This is the catch on a delivery robot's lid, which a hooked claw grips from below.

- Datum: claw's middle plane across; heights above the claw's pivot.
- It mounts on the rear face of a 6 mm thick lid beam with two M4 threads, 9 mm to each side, at height 58.7.
- The claw is 4 mm thick, of stainless 304. It swings in from the front, and its hook's flat underside comes to rest at height 34.2.
- Upward pull on the lid: 340 N, all through this part.
- The lid's height varies from robot to robot, so the catch must adjust by 2 mm up and down.
- Thousands of closings, some damp, no lubrication.
- The lid's skin is 77 mm above the pivot.
- Yearly need: 20.

A flat plate with a window does the whole job, so it is laser-cut from 3 mm Nitronic 60 and never bent. Stainless needs no coating for the claw to wear through, and this one runs dry on the claw's 304. A plate of 304 can't be trusted for thousands of dry closings: dry 304 galls on 304 from about 15 MPa, and the full pull presses the 4 mm claw on the 3 mm plate with 340 / 12 = 28 MPa, and with more wherever the hook rubs on the bar's edge.

The plate is 32 × 39 mm. Its window is 12 × 12 mm, which leaves 4 mm on each side of the claw for a lid that shuts slightly off centre. The hook holds the bar below the window. That bar is 5 mm high: 340 N at the middle of a 12 mm span gives 340 × 12 / 4 / 12.5 = 82 MPa, well under Nitronic 60's yield of about 345 MPa.

The bar's top is nominally at height 33, which gives the hook 1.2 mm of play. Two upright slots for the M4 screws let the plate move 2 mm each way, so the fitter sets the play on the finished lid. The window's corners are rounded by 1.5 mm.

CAD program (FreeCAD, mm):

```python
"""Striker. The claw's hook goes through its window; its slots set the hook's play by 2 each way.

Drawn in the robot's frame: x to the rear, y to the right, z up. The claw's pivot is at x = 228, z = 325, and the claw's middle plane is y = 0.
Cut from Nitronic 60 sheet: the claw is 304, and would gall on a plate of 304.
"""

import FreeCAD as App
import Part
from FreeCAD import Vector

LINER_Z = 373.7
LOCK_X = 228
STRIKER_Z = 358
CLEAR = {2.5: 2.9, 3: 3.4, 4: 4.5, 5: 5.5, 6: 6.6, 8: 8.5}

BEAM, STRIKER, STRIKER_T, CLAW_Y, CLAW_T = (6, 20), (32, 39), 3, -2, 4
STRIKER_Y, STRIKER_X = CLAW_Y + CLAW_T / 2, LOCK_X + STRIKER_T / 2
BEAM_Z = LINER_Z + BEAM[1] / 2
STRIKER_TAPS = [Vector(STRIKER_X - STRIKER_T, STRIKER_Y + y, BEAM_Z) for y in (-9, 9)]


def rounded_plate(width, height, radius, z):
    """A plate as thick as the striker, with its low side at z and its corners rounded."""
    box = Part.makeBox(STRIKER_T, width, height, Vector(STRIKER_X - STRIKER_T, STRIKER_Y - width / 2, z))
    corners = [e for e in box.Edges if e.BoundBox.XLength > STRIKER_T / 2]
    return box.makeFillet(radius, corners)


def upright_slot(p, centres, width):
    """A slot along z through the striker, its middle at p."""
    r, h = width / 2, centres / 2
    a, b = p + Vector(0, r, -h), p + Vector(0, r, h)
    c, d = p + Vector(0, -r, h), p + Vector(0, -r, -h)
    wire = Part.Wire([
        Part.LineSegment(a, b).toShape(),
        Part.Arc(b, p + Vector(0, 0, h + r), c).toShape(),
        Part.LineSegment(c, d).toShape(),
        Part.Arc(d, p + Vector(0, 0, -h - r), a).toShape(),
    ])
    return Part.Face(wire).extrude(Vector(STRIKER_T, 0, 0))


striker = rounded_plate(*STRIKER, 3, STRIKER_Z - 5)
striker = striker.cut(rounded_plate(12, 12, 1.5, STRIKER_Z))
for p in STRIKER_TAPS:
    striker = striker.cut(upright_slot(p, 4, CLEAR[4]))

result = striker
Part.show(result)
```
